- Links a hair dryer's clamp to a fixed stud and lets the operator slide the dryer nearer or farther.
- Clamp: 8.1 mm hole through a 10 mm thick block, held by a set screw.
- Stud: 8.1 mm cross hole through 20 mm of metal, also with a set screw.
- Normal distance between the middles of clamp and stud is 52 mm. At least 30 mm of adjustment is wanted each way.
- Load: 6 N of dryer and 20 N from a hand, up to 230 mm from the stud.
- It is handled often, near warm air.
- Number needed: 60 a year.

Both holes call for 8 mm, and bright bar comes at that size, so only the length is open. From the clamp's outer face to the stud's far side takes 5 + 52 + 10 = 67 mm. Another 35 mm beyond the stud lets the dryer move out by that much with the stud still filled, which makes 102 mm. Inward, 37 mm lies free between block and stud.

The worst bending is at the stud: 26 × 230 / 50.3 mm³ = 119 MPa. Stainless 304 yields above 200 MPa, so it holds, and it needs no plating that set screws would mark through.

No flats or grooves are cut, since they would fix the positions that the operator wants to choose.

The bar is cut, then faced and chamfered 0.5 mm at both ends so that it enters the holes easily.

The model, in FreeCAD:

```python
"""Dryer rod."""

import FreeCAD as App
import Part
from FreeCAD import Vector

LEAD_IN = 0.5
DRYER_ROD_D = 8
DRYER_ROD_L = 102

rod = Part.makeCylinder(DRYER_ROD_D / 2, DRYER_ROD_L, Vector(0, 0, 0))
rims = [e for e in rod.Edges if isinstance(e.Curve, Part.Circle)]
rod = rod.makeChamfer(LEAD_IN, rims)

result = rod
Part.show(result)
```
